Inside a flush valve's bell, a float must swing a hook under the rising stem, and take it away again when the bell has drained. It pivots in two 4.25 mm eyes, 22 mm to one side of the stem's axis, in pillars whose inner faces are 38.6 mm apart. The stem is 30 mm across, with a 3 mm wide rib out to 19 mm on the pivots' side. After a swing of 12° the hook must lie 16 mm below the eyes, reaching in to 17 mm from the axis, and carry about 5 N from a tooth between 17 and 19 mm. At rest the float lies on a support 19 mm below the eyes on the far side. The bell's bore is 81 mm at its narrowest; its floor is 27.5 mm below the eyes and its roof 45.5 mm above. It has to work without a spring, in limy water, in 200,000 valves a year.

With no spring allowed, water must do both strokes. The float is an open cup both ways: an air pocket below lifts it, and a 22 mm deep tray above keeps water that weighs it down when the bell has emptied.

PP is lighter than water and tough enough for the snap-in trunnions. Two mould plates part at the trunnions, so neither needs a slide.

The ring has a 37 mm radius, inside the bell's 40.5 mm. Its 33 mm opening is drawn out lengthways, so that it clears the stem while tipping.

The hook is a bar of 5 × 4 mm between two ears, set 12° off so that it lies flat when swung in. With 5 N in the middle of 33 mm it sees 41 / 13.3 = 3 MPa. The tooth bears inboard of the trunnions, which helps the hook to let go against friction.

The part in CadQuery (millimetres):

```python
"""Ring float."""

import math
import cadquery as cq

THIN_WALL = 1.5
RIB_T = 2.4
CORE_DRAFT = 0.5  # degrees
AXLE_D = 4
STEM_KEY_R = 17
TRUNNION_X = 22
TRUNNION_L = 2.6
RING_R, RING_END, RING_GAP, RING_GAP_X, RING_ABOVE, RING_BELOW, RING_TRAY = 37, 14, 16.5, -7, 27, 19, 22
SWING, HOOK_DROP, HOOK_W, HOOK_H = 12, 16, 5, 4
EAR_X, EAR_Y = TRUNNION_X + 7, RING_GAP + RIB_T
CORNER_R = 3


def ring_plan(z, inset=0):
    """The ring float's outline at height z, moved inward by inset."""
    radius, corner = RING_R - inset, CORNER_R - inset
    x = RING_END - CORNER_R
    y = math.sqrt((RING_R - CORNER_R) ** 2 - x**2)
    scale = radius / (RING_R - CORNER_R)
    return (
        cq.Workplane("XY", origin=(0, 0, z))
        .moveTo(x + corner, -y)
        .lineTo(x + corner, y)
        .tangentArcPoint((x * scale, y * scale), relative=False)
        .threePointArc((-radius, 0), (x * scale, -y * scale))
        .tangentArcPoint((x + corner, -y), relative=False)
        .close()
    )


def ring_gap(z, wall=0):
    """The ring float's opening (drawn out to clear the stem as it tips) at height z, widened by wall."""
    width = 2 * (RING_GAP + wall)
    return cq.Workplane("XY", origin=(RING_END, 0, z)).slot2D(2 * (RING_END - RING_GAP_X) + width, width)


def ring_hollow(z, depth):
    """The hollow between the walls of outline and opening, narrowing away from its mouth at height z."""
    return (
        ring_plan(z, THIN_WALL)
        .extrude(depth, taper=CORE_DRAFT)
        .cut(ring_gap(z, THIN_WALL).extrude(depth, taper=-CORE_DRAFT))
    )


# Open ring that tips on two trunnions: its air pocket lifts it, the water left in its tray weighs it down
height = RING_ABOVE + RING_BELOW
ears = cq.Workplane("XY").center(EAR_X / 2, 0).rect(EAR_X, 2 * EAR_Y)
ring = (
    ring_plan(0)
    .extrude(RING_ABOVE, taper=CORE_DRAFT)
    .union(ears.extrude(RING_ABOVE, taper=CORE_DRAFT))
)
below = (
    ring_plan(0)
    .extrude(-RING_BELOW, taper=CORE_DRAFT)
    .union(
        cq.Workplane("XY")
        .center(EAR_X / 2, 0)
        .rect(EAR_X, 2 * EAR_Y)
        .extrude(-RING_BELOW, taper=CORE_DRAFT)
    )
)
ring = (
    ring.union(below)
    .cut(ring_gap(RING_ABOVE).extrude(-height, taper=CORE_DRAFT))
    .cut(ring_hollow(RING_ABOVE, -RING_TRAY))
)
# The bell drains below the pocket's mouth after each full flush, which renews its air
ring = ring.cut(ring_hollow(-RING_BELOW, height - RING_TRAY - THIN_WALL))
for y in (EAR_Y, -EAR_Y):
    ring = ring.union(
        cq.Workplane("XZ", origin=(TRUNNION_X, y, 0)).circle(AXLE_D / 2).extrude(TRUNNION_L, both=True)
    )
# The hook is a bar between the ears; the tooth bears on it inboard of the trunnions, which offsets its friction
hook = (
    cq.Workplane("XY")
    .box(HOOK_W, RING_GAP + EAR_Y, HOOK_H, centered=(False, True, False))
    .translate((STEM_KEY_R - TRUNNION_X, 0, -HOOK_DROP - HOOK_H))
    .rotate((0, 0, 0), (0, 1, 0), -SWING)
    .translate((TRUNNION_X, 0, 0))
)

result = ring.union(hook)
```
